- Cover for the back of a humanoid's neck and shoulders. Taking it off gives access to the neck's drive from behind.
- Datum: the neck's axis, and the top face of the frame's top plate.
- Fixing: M3 threads in that plate's rear edge, 66 mm behind the axis, 30 mm to each side and 4 mm down.
- Back shell below: its upper edge is 18 mm down.
- Collar in front: its edge is 54 mm behind the axis up to 20 mm high, 44 mm at 70 high and 12 mm at 160 high.
- The outside must continue these neighbours: half width 150 and back 124 mm at 18 down; 112 and 104 at 38 up; 70 and 86 at 82 up; 46 and 48 at 146 up, where it ends under the head.
- Each arm needs a 94 mm opening about an axis 24 mm behind the neck's and 38 mm down.
- Visible on stage; 10 a year.

The neighbours give the outer surface, so what remains is the wall, the joints and a fixing that can be reached. The surface curves both ways and only ten are needed, which suits sintered PA12, filled and painted. The wall is 2.5 mm.

A 1 mm gap to back shell and collar lets the cover come straight off to the rear and hides small errors in the paint's edge. The arm openings clip its two lower front corners.

Two M3 screws hold it. From each thread a 10 mm boss runs out to the skin, more than 50 mm away. The screw head sits 4 mm from the plate, at the bottom of a 6.6 mm well. A short screw then clamps solid plastic and doesn't pull on the thin wall, and from outside only two small holes show. A long key reaches both from behind.

CAD program (FreeCAD, mm):

```python
"""Nape. x points to the robot's left, y to its back and z up from the floor: the neck's axis is at x = 0, y = 10, and the top plate's top face at z = 1680."""

import FreeCAD as App
import Part
from FreeCAD import Vector
import math

BACK = Vector(0, 1, 0)
WALL, SEAM, BOSS_D, GRIP, WELL_D, WELL_HOLE = 2.5, 1, 10, 4, 6.6, 3.6
TOP_Z = 1672
TOP_T = 8
TOP_Y = (-28, 76)
SHOULDER = (198, 34, 1642)
TORSO = [(1420, -124, 124, -111, 101, 2, 2.4, 10), (1460, -131, 131, -116, 116, 2, 2.5, 12), (1505, -141, 141, -119, 130, 2, 2.6, 14), (1555, -150, 150, -114, 140, 2, 2.8, 22),
         (1590, -150, 150, -103, 143, 2.05, 2.8, 28), (1630, -150, 150, -84, 141, 2.1, 2.8, 36), (1662, -150, 150, -63, 134, 2.15, 2.8, 42), (1688, -147, 147, -44, 125, 2.2, 2.7, 46),
         (1703, -133, 133, -34, 119, 2, 2.5, 52), (1718, -112, 112, -29, 114, 1.85, 2.6, 62), (1738, -92, 92, -28, 107, 1.75, 2.6, 66), (1762, -70, 70, -30, 96, 1.8, 2.6, 58),
         (1790, -53, 53, -36, 78, 2, 2.4, 35), (1826, -46, 46, -40, 58, 2.1, 2, 10)]
COLLAR_SEAM_Y = 64
REAR_SCREW_X = 30
FAR = 400


def section(z, x0, x1, y0, y1, front, back, mid, count, relief):
    """A closed curve at height z. Its front stands out by the relief."""
    fine = []
    for k in range(481):
        s, c = math.sin(k * math.tau / 480), math.cos(k * math.tau / 480)
        power, depth = (2 / back, y1 - mid) if c > 0 else (2 / front, y0 - mid)
        fine.append(((x0 + x1) / 2 + (x1 - x0) / 2 * math.copysign(abs(s) ** power, s), mid + depth * abs(c) ** power))
    run = [0]
    for a, b in zip(fine, fine[1:]):
        run.append(run[-1] + math.dist(a, b))
    points, i = [], 0
    for k in range(count):
        s = run[-1] * (k / count)
        while run[i + 1] <= s:
            i += 1
        x, y = (a + (b - a) * (s - run[i]) / (run[i + 1] - run[i]) for a, b in zip(fine[i], fine[i + 1]))
        points.append(Vector(x, y - (relief(x, z) * min((mid - y) / (mid - y0) * 1.3, 1) if relief and y < mid else 0), z))
    curve = Part.BSplineCurve()
    curve.interpolate(Points=points, PeriodicFlag=True, Parameters=[float(k) for k in range(count + 1)])
    return Part.Wire([curve.toShape()])


def even(rows, step):
    """Rows at even steps, on curves that pass through the given ones and never overshoot them."""
    steps = [math.hypot(b[0] - a[0], max(abs(v - u) for u, v in zip(a[1:5], b[1:5]))) for a, b in zip(rows, rows[1:])]
    rates = [[(v - u) / h for u, v in zip(a, b)] for a, b, h in zip(rows, rows[1:], steps)]
    slopes = [rates[0], *([2 * p * q / (p + q) if p * q > 0 else 0 for p, q in zip(a, b)] for a, b in zip(rates, rates[1:])), rates[-1]]
    out, count = [], max(round(sum(steps) / step), 6)
    for i in range(count):
        s, k = i * sum(steps) / (count - 1), 0
        while k < len(steps) - 1 and s > steps[k]:
            s, k = s - steps[k], k + 1
        t, h = s / steps[k], steps[k]
        out.append([(1 + 2 * t) * (1 - t) ** 2 * a + t * (1 - t) ** 2 * h * p + t * t * (3 - 2 * t) * b + t * t * (t - 1) * h * q for a, b, p, q in zip(rows[k], rows[k + 1], slopes[k], slopes[k + 1])])
    return out


def body(rows, step=20, count=24, relief=None):
    """A smooth solid through rows."""
    return Part.makeLoft([section(*row, count, relief) for row in even(rows, step)], True, False, False, 8)


def room(rows, step=20, wall=WALL):
    """The hollow inside body(rows). It runs out of both ends."""
    inner = []
    for k, row in enumerate(rows):
        a, b = rows[max(k - 1, 0)], rows[min(k + 1, len(rows) - 1)]
        inner.append([row[0], *(row[i] + wall * math.hypot(1, (b[i] - a[i]) / (b[0] - a[0])) * (1 if i % 2 else -1) for i in range(1, 5)), *row[5:]])
    inner[0][0] -= 1
    inner[-1][0] += 1
    return body(inner, step)


def shell(outside, inside, fixings):
    """A hollow body. Each fixing (point on the frame, way out) has a boss and a screw well."""
    hollow = outside.cut(inside.cut([rod(BOSS_D, at, way) for at, way in fixings]))
    for at, way in fixings:
        hollow = hollow.cut(well(at, way))
    return hollow


def well(at, way):
    hole = rod(WELL_HOLE, at - way * GRIP, way, 2 * GRIP + 2)
    return hole.fuse(rod(WELL_D, at + way * GRIP, way))


def rod(d, at, way, length=FAR):
    return Part.makeCylinder(d / 2, length, at, way)


NAPE_FIXINGS = [(Vector(s * REAR_SCREW_X, TOP_Y[1], TOP_Z + TOP_T / 2), BACK) for s in (1, -1)]
NAPE_Z = 1662


def breast_relief(x, z):
    """The ridge under the breast muscles, from armpit to breastbone."""
    above = z - 1556 - 32 * abs(x / 130) ** 1.5
    return 5 * math.exp(-((above / (9 if above > 0 else 28)) ** 2))


def torso():
    hollow = shell(body(TORSO, 9, 40, breast_relief), room(TORSO, 14), NAPE_FIXINGS)
    for s in (1, -1):
        arm_hole = rod(94, Vector(s * 110, *SHOULDER[1:]), Vector(s, 0, 0))
        hollow = hollow.cut(arm_hole)
    return hollow


def behind_collar(gap):
    """The space above the back shell and behind the collar."""
    points = [(COLLAR_SEAM_Y + gap, NAPE_Z + gap), (FAR, NAPE_Z + gap), (FAR, 1840), (22 + gap, 1840), (54 + gap, 1750), (COLLAR_SEAM_Y + gap, 1700)]
    profile = Part.makePolygon([Vector(-FAR, y, z) for y, z in points + points[:1]])
    return Part.Face(profile).extrude(Vector(2 * FAR, 0, 0))


def make_nape():
    piece = torso().common(behind_collar(SEAM))
    return max(piece.Solids, key=lambda solid: solid.Volume)


result = make_nape()
Part.show(result)
```
